Heights are depths below the top face of the clamp's upper lug.

- Purpose: the upright pivot of a current collector's arm, which also pulls the clamp's strap against a tow bar.
- Upper lug: 0 to 6, bore 8.1. It must carry none of the clamping pull.
- Swivel block: 27.8 tall, bore 8.1, turns freely between 6 and 34.5.
- Clamp base: from 34.5 to 48.5. Its 8.1 bore ends in a 118° conical seat that starts at 39.5; a 5.5 hole continues.
- Strap: underside at 54 to 54.8, then a 1 mm washer and an M5 lock nut 5.1 high.
- Loads: 2.5 kN pull; 14.6 N·m tipping from the arm.
- A spanner must hold it from above while the nut turns.
- Indoors, with condensation.
- Quantity: 20,000 a year.

Pivot and clamp bolt share one axis, so one shoulder bolt does both jobs. Its 8 mm shank is 40 mm long and ends in a 118° cone that seats in the base. That leaves the head 0.5 mm above the lug, so the lug carries none of the pull.

The tipping moment is held between lug and base, 34 mm apart, by about 430 N at each. Acting 8 mm from the block's push, that bends the shank to about 70 MPa. The M5 tail sees 2,500 N / 14.2 mm² = 176 MPa, which suits a bolt steel hardened to class 8.8.

At this volume it is cold headed, with the tail extruded in the die and the thread rolled. The thread covers the last 17 mm and stays clear of the cone. The 64 mm below the head leaves 2.6 mm beyond the nut on a gripped bar. The hexagon is 10 mm across flats, and zinc plating covers the whole bolt.

The model, in CadQuery:

```python
"""King bolt. A shoulder bolt: swivel pin and clamp bolt in one.

z points up from the underside of the head, which sits 0.5 mm above the lug's top face.
"""

from math import cos, radians, tan
import cadquery as cq

KING_L = 64
KING_AF = 10
KING_HEAD = 4
KING_D = 8
KING_PLAIN = 40
SEAT_ANGLE = 118
THREAD, PITCH, THREAD_L = 5, 0.8, 17
POINT = 0.5 / tan(radians(SEAT_ANGLE / 2))
THREAD_BLANK = THREAD - 0.65 * PITCH


def king_shank():
    """(r, z) from the thread's blank over the conical shoulder up to the head"""
    return [(THREAD_BLANK / 2, -KING_PLAIN - (KING_D - THREAD_BLANK) * POINT), (KING_D / 2, -KING_PLAIN), (KING_D / 2, 0)]


crest, run_out = THREAD / 2, THREAD_L - KING_L
hexagon = (
    cq.Workplane("XY")
    .polygon(6, KING_AF / cos(radians(30)))
    .extrude(KING_L, both=True)
)
bolt = (
    cq.Workplane("XZ")
    .polyline([
        (0, -KING_L), (crest - 0.5, -KING_L), (crest, 0.5 - KING_L), (crest, run_out), (THREAD_BLANK / 2, run_out),
        *king_shank(), (KING_AF, 0), (KING_AF, KING_HEAD - 2.5), (KING_AF / 2, KING_HEAD), (0, KING_HEAD),
    ])
    .close()
    .revolve(360, (0, 0, 0), (0, 1, 0))
    .intersect(hexagon)
)

result = bolt
```
